Fixed to a peristaltic pump's flange, this bracket carries the rotor's outer bearing lug and the middle holder of an eight-tube cassette. The datum is the rotor axis at the flange's front face: x right, y forward, z up. On the flange are M4 screws at x = 34 and 47 and a 3 mm dowel at x = 26.5, all at z = -10.5. The lug meets a face at x = 18, between y = 122 and 132, with M4 screws at z = ±14 and 3 mm dowels at ±6. The holder slides in from the right and needs grooves 8 mm high, 80 mm over both, centred at y = 71 and z = -14, with the way between them open below. A tensioner bar closes down to z = -3, and two studs under it at x = 37, y = 45 and 98 need room. A latch 5 mm thick pivots on an M3 shoulder screw at x = 58, z = -8, its rear side at y = 19.8; it needs a 2.5 mm stop pin at x = 62.3, z = -17.2 and a seat for a 4.8 mm spring at z = -16.3. Stall puts 48 N on the lug's bearing at y = 129.5. 800 a year.

Bearing, cassette and latch must keep their places relative to one another, so I mill them into one cantilever of 6061-T6 and anodise it.

- **Beam:** it is 30 mm wide and 17 mm high, with a 10 mm thick end block, 36 mm high, for the lug.
- **Cassette way:** the grooves are 25 mm deep and end at x = 27, where the tubes' pull seats the holder. A 72 mm opening below leaves 4 mm of groove at each end, so no tube is threaded.
- **Weakest place:** 7 mm of metal remains above the way. At the stud hole at y = 45, 48 N gives 48 x 84.5 / 208 = 20 MPa. At the flange, the moment loads each M4 screw with about 410 N.
- **Latch:** an ear 5 mm thick carries the pivot's thread and the stop pin. The spring sits in a 5 mm hole, 12 mm deep.
- **Tubes:** a small block on the right side near the outer end keeps them from sliding off the front.

The grooves are cut last, from the right; the end holes are drilled in a jig.

CAD program (CadQuery, mm):

```python
"""Cassette bracket. Here y runs to the rear, so the brief's distances forward of the flange are negative."""

import cadquery as cq

FLANGE_T = 10
DISC_Y = (-28, -71, -114)
BLOCK_Y = (-132, -122)
BAR_Z = (-3, 4)
BLOCK_H = 18
POCKET_X, POCKET_L, POCKET_Z, BRACKET_X, BRACKET_Z = 27, 80, (-18, -10), (22, 52), -20  # the middle holder's seat, open to the right
TUBE_WAY_L = 72  # open to the underside, so that nothing is threaded between rotor and bracket
LATCH_AT = (58, -8)
LATCH_Y = (-24.8, -19.8)
LATCH_STOP = (62.25, -17.2)
SPRING_X = (40, 54.3)
SPRING_Z = -16.3
SPRING_D = 4.8
PITCH = {4: 0.7}
CLEAR = {4: 4.5}
FIT = 0.02  # a reamed hole is so much under a pressed pin or ring, or over a locating one
PIN_D = 2.5
EAR_Y = (LATCH_Y[0] - 5.2, LATCH_Y[0] - 0.2)


def about(middle, size):
    return middle - size / 2, middle + size / 2


def block(x, y, z):
    size = (x[1] - x[0], y[1] - y[0], z[1] - z[0])
    return cq.Workplane("XY").box(*size, centered=False).translate((x[0], y[0], z[0]))


def turned(seats, profile):
    """A profile of (radius, depth) revolved about the normal at each of the workplane's points."""
    tool = cq.Workplane("XZ").polyline(profile).close().revolve(360, (0, 0, 0), (0, 1, 0)).val()
    return seats.eachpoint(lambda loc: tool.moved(loc), True)


def drilled(seats, d, depth):
    """A blind hole that ends in the drill's point."""
    return turned(seats, [(0, 0), (d / 2, 0), (d / 2, depth), (0, depth + 0.3 * d)])


def tapped(seats, m, depth):
    """A blind thread, its tap drill two pitches deeper."""
    core, floor = m - PITCH[m], depth + 2 * PITCH[m]
    return turned(seats, [(0, 0), (m / 2, 0), (m / 2, depth), (core / 2, depth), (core / 2, floor), (0, floor + 0.3 * core)])


def make_cassette_bracket():
    """The fixed bar and the block at its outer end. The cassette's middle holder slides in under it from the right, its ends in two grooves; the tubes' pull draws it against the grooves' ends."""
    top, low, right = BAR_Z[0], BRACKET_Z, BRACKET_X[1]
    lug_x, lug_y = (18, 50), sum(BLOCK_Y) / 2

    bracket = (
        block(BRACKET_X, (BLOCK_Y[1], 0), (low, top))
        .union(block(lug_x, BLOCK_Y, (-BLOCK_H, BLOCK_H)).edges("|X and <Y and >Z").fillet(2))
        .union(block((right, 60), (BLOCK_Y[1], BLOCK_Y[1] + 6), (low, -9)))  # it keeps the tubes from sliding off the front
        .union(block((right, 65), EAR_Y, (low, top)))  # ear of the latch
    )

    relief = block((right, right + 3.4), (LATCH_Y[0] - 2, LATCH_Y[0] + 4), (low, top)).edges("|Z").fillet(1.6)
    bracket = bracket.cut(relief)  # corner relief

    pocket = block((POCKET_X, right), about(DISC_Y[1], POCKET_L), POCKET_Z).edges("|X").fillet(3.2)
    tube_way = block(BRACKET_X, about(DISC_Y[1], TUBE_WAY_L), (low, POCKET_Z[1]))
    bracket = bracket.cut(pocket).cut(tube_way)

    # room for the studs' tips
    studs = (
        cq.Workplane("XY", origin=(0, 0, POCKET_Z[1]))
        .pushPoints([(37, -45), (37, -98)])
        .circle(CLEAR[4] / 2)
        .extrude(top - POCKET_Z[1])
    )
    bracket = bracket.cut(studs)

    # screws and dowel of the flange
    rear = cq.Workplane("XZ")
    bracket = bracket.cut(tapped(rear.pushPoints([(34, -10.5), (47, -10.5)]), 4, 19 - FLANGE_T))
    bracket = bracket.cut(drilled(rear.pushPoints([(26.5, -10.5)]), 3 + FIT, 6))

    # screws and dowels of the lug
    side = cq.Workplane("YZ", origin=(lug_x[0], 0, 0))
    bracket = bracket.cut(tapped(side.pushPoints([(lug_y, -14), (lug_y, 14)]), 4, 9.5))
    bracket = bracket.cut(drilled(side.pushPoints([(lug_y, -6), (lug_y, 6)]), 3 - FIT, 8))

    # pivot, pin and spring of the latch
    ear = cq.Workplane("XZ", origin=(0, EAR_Y[1], 0))
    ear_t = EAR_Y[1] - EAR_Y[0]
    bracket = bracket.cut(ear.moveTo(*LATCH_AT).circle(3 / 2).extrude(ear_t))
    bracket = bracket.cut(ear.moveTo(*LATCH_STOP).circle((PIN_D - FIT) / 2).extrude(ear_t))
    spring = (
        cq.Workplane("YZ", origin=(SPRING_X[0], sum(LATCH_Y) / 2, SPRING_Z))
        .circle((SPRING_D + 0.2) / 2)
        .extrude(right - SPRING_X[0])
    )
    return bracket.cut(spring)


result = make_cassette_bracket()
```
